- Backbone of a 14 g flapping toy: holds motor, gears and wing pivot. 100,000 a year.
- Datum: wing pivot; x right, y up, z aft, in mm.
- Pivot pin 1.2 at (0, 0), head at z 9.3; wing arms turn ahead of z 5.05.
- Crank axles 1.2 at (±5.4, −14), 1,080 rpm; gear backs at z 0.2, heads at z 6.7.
- Fixed pin 1.0 at (−1.55, −19.49), head at z 12.8. Its gear spans z −2.95 to 9.0, is 12.6 across at z 7.8 to 8.8, and enters from below.
- Motor 6 × 15, front at z 10.4, axis (0, −26.63), pinion 3.2 across.
- Tail rod 1.2 at (0, −8.6), from z 4.1 aft.
- Front plate seats at z −3.1; dowels 1.2 × 2.5 at (0, −8.6) and (3.5, −21.9).
- Five leads, up to 0.7, soldered beforehand, pass at (6.3, −22.1). The bird's foam body then closes round frame and leads.
- Each crank is pulled 5 N at z −3.5; the front plate returns it.
- Damp air, warm motor.

Everything lines up along z, so I mould the frame in nylon with all bores that way. The crank bushes and the rear yoke do not overlap when seen along z. Two mould halves can therefore form both, and the gap between them lets the gear in from below.

The 5 N pull acts 3.85 mm ahead of each bush. In a 6.2 mm long bush that makes 5 × 10.05 / 6.2 = 8.1 N at the front edge. Walls 1 mm thick and as deep as the bushes join them in a triangle to the front plate's upper post. The bushes are bored 1.25 mm for greased running.

The motor sits in a 7.5 mm sleeve, 5.95 mm in bore. A slit lets it spring, and takes a bead of glue, because damp, warm nylon relaxes. Soldered leads cannot be threaded, so their 2.2 mm duct has a 1.2 mm slit along its side. The fixed pins are pressed in from behind up to their heads.

The part in FreeCAD (millimetres):

```python
"""Gear frame."""

import math
import FreeCAD as App
import Part
from FreeCAD import Vector

GLUE_GAP = 0.06
MODULE = 0.3
PINION_TEETH, WHEEL_TEETH, CRANK_TEETH = 8, 40, 36  # 22.5 to 1
PINION_SHIFT = 0.35
CRANK_Y = MODULE * CRANK_TEETH / 2
CRANK_Z = -14
COMPOUND_ANGLE = -55
PIN_D = 1
AXLE_D = 1.2
BEARING_PLAY = 0.05
END_PLAY = 0.15
PRESS = 0.02
PRESS_BORE = PIN_D - PRESS
AXLE_SEAT = AXLE_D - PRESS
AXLE_BORE = AXLE_D + BEARING_PLAY
STAY_Z = (-4.2, -3.1)
EYE_R = 1.35
STAY_FOOT = (3.5, -21.9)
DOWEL_D = 1.2
DOWEL_L = 2.5
DOWEL_PRESS = 0.08
HUB_R = 1.5
NECK_R = 1.7
WHEEL_FACE = (7.8, 8.8)
BUSH_Z, REAR_PLATE, YOKE_RIB_Z, FRAME_WALL, WEB_TOP = (0.35, 6.55), (9.4, 10.4), 12.8, 1, -3.5
SIDE_WALLS, SIDE_WALL_FRONT = [(-9.3, -8.3, -19, -14.2), (5.2, 6.2, -20.8, -15.05)], 2.5  # they pass the wheel on both sides: from X, to X, from Y, to Y
YOKE_TOP, YOKE_LOW, YOKE_NECK = -17.3, -19.9, (-3, 1.6)
DUCT, DUCT_D, DUCT_BORE, DUCT_Z, SLIT = (6.3, -22.1), 3.4, 2.2, (STAY_Z[1], REAR_PLATE[1]), 1.2  # it carries the leads from the head past the gears
MAST_W, STEM_Z = 1.6, (5.2, 9.3)
SLEEVE_L, SLEEVE_WALL, SLEEVE_PRESS = 7.5, 0.8, 0.05
MOTOR_D = 6
SPINE_D, SPINE_Z, SPINE_X, SPINE_SLEEVE = 1.2, -8.6, (4.1, 104.1), 2.7  # its rear end is the tail boom
sin, cos, tan = (lambda a, f=f: f(math.radians(a)) for f in (math.sin, math.cos, math.tan))


def polar(radius, angle, about=(0, 0)):
    return about[0] + radius * cos(angle), about[1] + radius * sin(angle)


LEFT_CRANK, RIGHT_CRANK = (-CRANK_Y, CRANK_Z), (CRANK_Y, CRANK_Z)
COMPOUND = polar(MODULE * ((CRANK_TEETH + PINION_TEETH) / 2 + PINION_SHIFT), COMPOUND_ANGLE, LEFT_CRANK)
MOTOR_CENTRES = MODULE * ((WHEEL_TEETH + PINION_TEETH) / 2 + PINION_SHIFT)
MOTOR = (0, COMPOUND[1] - math.sqrt(MOTOR_CENTRES**2 - COMPOUND[0] ** 2))
COMPOUND_ENDS = (STAY_Z[1] + END_PLAY, WHEEL_FACE[1] + 0.2)
SPINE_SOCKET, POST_BACK = (0, SPINE_Z), STAY_Z[1] + DOWEL_L + 0.5
SLEEVE_R = MOTOR_D / 2 + SLEEVE_WALL


def boss(d, z0, z1, at=(0, 0), draft=0):
    """A round post or hole, d across at z0."""
    height = abs(z1 - z0)
    base, way = Vector(at[0], at[1], z0), Vector(0, 0, math.copysign(1, z1 - z0))
    if draft:
        return Part.makeCone(d / 2, d / 2 - height * tan(draft), height, base, way)
    return Part.makeCylinder(d / 2, height, base, way)


def lead_in(d, z, way, at=(0, 0), size=0.15):
    """The chamfer at the mouth of a bore that runs from z toward way."""
    return boss(d + 2 * size, z, z + way * size, at, 45)


def outline(points, z):
    return Part.makePolygon([Vector(x, y, z) for x, y in points + points[:1]])


def rectangle(x0, x1, y0, y1, z):
    return outline([(x0, y0), (x1, y0), (x1, y1), (x0, y1)], z)


def block(x0, x1, y0, y1, z0, z1, draft):
    """A rectangular wall from z0 to z1; it narrows by the draft on its way."""
    inset = abs(z1 - z0) * tan(draft)
    end = rectangle(x0 + inset, x1 - inset, y0 + inset, y1 - inset, z1)
    return Part.makeLoft([rectangle(x0, x1, y0, y1, z0), end], True, True)


def oblong(a, b, width, z):
    """The outline of a bar with round ends from a to b."""
    a, b = Vector(a[0], a[1], z), Vector(b[0], b[1], z)
    along = (b - a).normalize() * (width / 2)
    side = Vector(-along.y, along.x, 0)
    edges = [
        Part.LineSegment(a - side, b - side),
        Part.Arc(b - side, b + along, b + side),
        Part.LineSegment(b + side, a + side),
        Part.Arc(a + side, a - along, a - side),
    ]
    return Part.Wire([e.toShape() for e in edges])


def bar(a, b, width, z0, z1, draft):
    end = oblong(a, b, width - 2 * abs(z1 - z0) * tan(draft), z1)
    return Part.makeLoft([oblong(a, b, width, z0), end], True, True)


def duct_room():
    """The duct's bore, and the slit by which the leads are laid in and which the foam shuts."""
    (x, y), (front, back) = DUCT, DUCT_Z
    return [
        boss(DUCT_BORE, back, front, DUCT, 0.5),
        block(x, x + DUCT_D, y - SLIT / 2, y + SLIT / 2, back, front, 0.5),
    ]


(front, back), (plate, face), thrust = BUSH_Z, REAR_PLATE, COMPOUND_ENDS[1] + END_PLAY
(left, _, left_low, left_top), (_, right, _, _) = SIDE_WALLS
yoke = [(left, YOKE_TOP), (right, YOKE_TOP), (right, YOKE_LOW), (YOKE_NECK[1], YOKE_LOW), (YOKE_NECK[1], MOTOR[1]), (YOKE_NECK[0], MOTOR[1]), (YOKE_NECK[0], YOKE_LOW - 1.3), (left, left_low)]

solids = [boss(2 * HUB_R, back, front, crank, 0.5) for crank in (LEFT_CRANK, RIGHT_CRANK)]
solids += [
    boss(SPINE_SLEEVE, back, STAY_Z[1], SPINE_SOCKET, 0.5),  # the stay's upper post, and behind it the spine's socket
    boss(SPINE_SLEEVE, back, STEM_Z[1], SPINE_SOCKET),
]
for a, b in ((LEFT_CRANK, RIGHT_CRANK), (LEFT_CRANK, SPINE_SOCKET), (RIGHT_CRANK, SPINE_SOCKET)):  # a deep triangle takes the links' pull from the bushes to the mast
    solids.append(bar(a, b, FRAME_WALL, back, front, 0.5))
solids += [
    block(-MAST_W / 2 + 0.2, MAST_W / 2 - 0.2, SPINE_Z, WEB_TOP, back, STAY_Z[1], 0.5),
    Part.makeBox(MAST_W, -SPINE_Z, STEM_Z[1] - STEM_Z[0], Vector(-MAST_W / 2, SPINE_Z, STEM_Z[0])),  # mast
    boss(2 * HUB_R, *STEM_Z),  # stem for the hub pin
    block(left + 0.3, LEFT_CRANK[0], left_top - FRAME_WALL - 0.2, left_top - 0.2, back, SIDE_WALL_FRONT, 0.5),
]
for x0, x1, y0, y1 in SIDE_WALLS:
    solids.append(block(x0, x1, y0, y1, face, SIDE_WALL_FRONT, 0.5))
solids += [
    Part.Face(outline(yoke, plate)).extrude(Vector(0, 0, face - plate)),  # yoke for the compound gear and the motor
    block(left, right, YOKE_TOP - 1.3, YOKE_TOP, face, YOKE_RIB_Z, 0.5),
    block(COMPOUND[0] - 0.5, COMPOUND[0] + 0.5, MOTOR[1], COMPOUND[1], face, YOKE_RIB_Z, 0.5),  # ties the axle's boss to the motor sleeve
    boss(2 * EYE_R, thrust, YOKE_RIB_Z, COMPOUND),
    boss(2 * SLEEVE_R, plate, face, MOTOR),
    boss(2 * SLEEVE_R, face, face + SLEEVE_L, MOTOR, 0.5),
    boss(DUCT_D, face, DUCT_Z[0], DUCT, 0.5),
    bar(STAY_FOOT, DUCT, 2 * EYE_R - 0.1, POST_BACK, STAY_Z[1], 0.5),  # the stay's lower post
]

holes = duct_room()
for d, at, mouth, end in ((AXLE_BORE, LEFT_CRANK, back, front), (AXLE_BORE, RIGHT_CRANK, back, front),
                          (AXLE_SEAT, (0, 0), STEM_Z[1], STEM_Z[0]), (PRESS_BORE, COMPOUND, YOKE_RIB_Z, thrust),  # these two pins are pressed in from behind, up to their heads
                          (SPINE_D + 2 * GLUE_GAP, SPINE_SOCKET, STEM_Z[1], SPINE_X[0]),
                          *((DOWEL_D - DOWEL_PRESS, at, STAY_Z[1], POST_BACK) for at in (SPINE_SOCKET, STAY_FOOT))):
    holes.append(boss(d, mouth, end, at))
    holes.append(lead_in(d, mouth, math.copysign(1, end - mouth), at, 0.1))
holes += [
    boss(MOTOR_D - SLEEVE_PRESS, face, face + SLEEVE_L, MOTOR),  # seat of a 6 mm can, which the slit sleeve centres; it is glued along the slit
    lead_in(MOTOR_D - SLEEVE_PRESS, face + SLEEVE_L, -1, MOTOR, 0.25),
    Part.makeBox(MOTOR_D, SLIT, SLEEVE_L, Vector(-MOTOR_D, MOTOR[1] - SLIT / 2, face)),
    boss(2 * NECK_R + 0.3, plate, face, MOTOR),  # the pinion passes here
]

frame = solids[0]
for solid in solids[1:]:
    frame = frame.fuse(solid)
frame = frame.removeSplitter()
for hole in holes:
    frame = frame.cut(hole)

result = frame.removeSplitter()
Part.show(result)
```
